- Joins a swinging tool rod to its gearmotor on the side of a rover. One serves an instrument arm, one a soil scoop; four a year.
- Datum: motor shaft axis and the shaft's cross hole; z outboard, in mm.
- Shaft: 6 in diameter, with a 2.5 cross hole at z = 0.
- Rod: square to the shaft at z = 0. Its shoulder, 7 in diameter, seats 11 from the axis. The spigot is 6.47 in diameter and 7.5 long, with a 2 mm cross hole 3.5 from the shoulder, parallel to the shaft.
- A magnetic switch, 5 in diameter, stands 17 from the axis and ends at z = -5. It must sense the stowed position, with the rod 50° anticlockwise from it, seen from outboard.
- Motor screw heads reach up to z = -7.6.
- Torque: 2.5 N m rated, 7.9 stalled against the ground.
- Dust and sand.

The hub must survive a stall, because a scoop will meet buried stones. A 2.5 × 20 mm spring pin through hub and shaft shears at 4.38 kN, which over the 6 mm shaft is 13 N m, well above 7.9.

A turned disc of 6061-T6 suits this: 24 mm in diameter and 12 mm thick. It clears the switch by 2.5 mm and the screw heads by 1.6 mm, and leaves 2.75 mm of wall beside the rod's 6.5 mm seat.

A round rim gives the rod's shoulder nothing square to sit on, so an 8 mm spot face is milled 11 mm from the axis. The rod is bonded in, and a 2 mm pin parallel to the shaft secures it.

The switch needs a magnet that passes it once. A 4 × 2 mm magnet goes into a pocket in the rim, 50° from the rod and 3 mm inboard of the middle, toward the switch's end.

CAD program (build123d, mm):

```python
"""Tool hub."""

from build123d import *

LEAD = 0.3  # lead-in chamfer
PIN_D = 2.5
SMALL_PIN_D = 2  # spring pin through the rod
OUTPUT_D = 6
TOOL_HUB_D, TOOL_HUB_T = 24, 12
MAGNET_D, MAGNET_T, MAGNET_DEPTH, MAGNET_ANGLE, MAGNET_Z = 4, 2, 2.2, -50, -3  # in the hub's rim; it faces the home switch when the tool is stowed
ROD_ROOT_D = 6.5
ROD_PIN = 3.5
LOW = (Align.CENTER, Align.CENTER, Align.MIN)
HIGH = (Align.CENTER, Align.CENTER, Align.MAX)


def polar(length, angle):
    return Vector(length, 0, 0).rotate(Axis.Z, angle)


def outline(points, at=Plane.XY):
    """A face through these corners; a third number rounds a corner."""
    face = Face(Wire.make_polygon([Vector(p[0], p[1]) for p in points]))
    for p in points:
        if len(p) > 2:
            face = face.fillet_2d(p[2], [face.vertices().sort_by_distance((p[0], p[1], 0))[0]])
    return at * (face if face.normal_at().Z > 0 else -face)


def section(*points):
    """Half the section of a turned piece, as (radius, z)."""
    return outline(points, Plane.XZ)


def seat(point, way):
    """A place whose z axis points this way."""
    return Plane(Vector(point), z_dir=Vector(way)).location


ROD_START = TOOL_HUB_D / 2 - 1  # the rod's shoulder seats in a spot face
MAGNET_SEAT = seat(polar(TOOL_HUB_D / 2 - MAGNET_DEPTH, MAGNET_ANGLE) + (0, 0, MAGNET_Z), polar(1, MAGNET_ANGLE))

pocket = MAGNET_D / 2 + 0.05
with BuildPart() as hub:
    Cylinder(TOOL_HUB_D / 2, TOOL_HUB_T)
    Cylinder(OUTPUT_D / 2, TOOL_HUB_T, mode=Mode.SUBTRACT)
    chamfer(hub.edges().filter_by(GeomType.CIRCLE), LEAD)
    Cylinder(PIN_D / 2, TOOL_HUB_D + 2, rotation=(90, 0, 0), mode=Mode.SUBTRACT)
    with Locations(seat((ROD_START, 0, 0), (1, 0, 0))):
        Cylinder(4, 2, align=LOW, mode=Mode.SUBTRACT)
        Cylinder(ROD_ROOT_D / 2, ROD_START, align=HIGH, mode=Mode.SUBTRACT)
    with Locations((ROD_START - ROD_PIN, 0)):
        Cylinder(SMALL_PIN_D / 2, TOOL_HUB_T, mode=Mode.SUBTRACT)
    with Locations(MAGNET_SEAT):
        add(Solid.revolve(section((0, -0.6 * pocket), (pocket, 0), (pocket, 2 * MAGNET_T), (0, 2 * MAGNET_T)), 360, Axis.Z), mode=Mode.SUBTRACT)

result = hub.part
```
